A chain guard's back plate has slots, open at the top, so that it can slide over the bearings of a waste screen. Once the guard's lid is on, something fixed to the lid has to close each slot that an arm could reach. Measure from the shaft's axis. The lid's underside is 153.5 mm up. The slot is 116 mm wide, opens to 136 mm at its mouth, and holds a turning bearing sleeve of 110 mm. The lid goes on from above, with 19 mm free between the bearing's housing and the back plate. In one place per screen the shaft is a bare 55 mm in a 61 mm slot, with a 120 mm hub turning just behind. 260 pieces are needed a year, including 20 for that place.

The lid comes straight down, so the tongue can close round the sleeve only from above. It is a flat plate that reaches from the lid to the shaft's axis, 153.5 mm, with a half-round of 116 mm in its lower edge. That leaves 3 mm round the turning sleeve, too little for a finger.

It is 140 mm wide: 12 mm of lap on each side of the slot, and still 2 mm at the widened mouth.

The tongue only has to stop a hand, so 1.9 mm S235 sheet is enough, and it fits easily between housing and back plate. It is laser cut flat, welded under the lid and painted with it.

This shape serves 240 of the 260. Over the bare 55 mm shaft it would leave about 30 mm open above the shaft, enough for fingers to reach the turning hub behind. So the 20 tongues for that place have a half-round of 61 mm instead of 116 mm, which leaves 3 mm round the shaft. All else about them is the same. The model below builds both: its result is the tongue for the sleeve, and shaft_tongue is the one for the bare shaft.

The model, in CadQuery:

```python
"""Lid tongue. The origin is the middle of its top edge, at the lid's underside.
y points up, and the shaft's axis lies at y = -TONGUE_H.
The result is the tongue for the sleeve; shaft_tongue, for the bare shaft, has the same origin."""

import cadquery as cq

PLATE = 9.53
GUARD_T = 1.9
AXIS_Z = 1380
SLEEVE_D = 110
SHAFT_D = 55  # bare, in one place per screen
MID_Z = 1524
GUARD_R = MID_Z + PLATE - AXIS_Z  # from the shaft's axis up to the lid's underside
BACK_PLAY = 6
TONGUE_W = 140
TONGUE_H = GUARD_R

sleeve = (
    cq.Workplane("XY")
    .center(0, -TONGUE_H)
    .circle((SLEEVE_D + BACK_PLAY) / 2)
    .extrude(GUARD_T, both=True)
)

shaft = (
    cq.Workplane("XY")
    .center(0, -TONGUE_H)
    .circle((SHAFT_D + BACK_PLAY) / 2)
    .extrude(GUARD_T, both=True)
)

blank = (
    cq.Workplane("XY")
    .center(0, -TONGUE_H / 2)
    .rect(TONGUE_W, TONGUE_H)
    .extrude(GUARD_T / 2, both=True)
)

tongue = blank.cut(sleeve)  # closes round the bearing's sleeve
shaft_tongue = blank.cut(shaft)  # closes round the bare shaft

result = tongue  # for the 20 at the bare shaft, export shaft_tongue
```
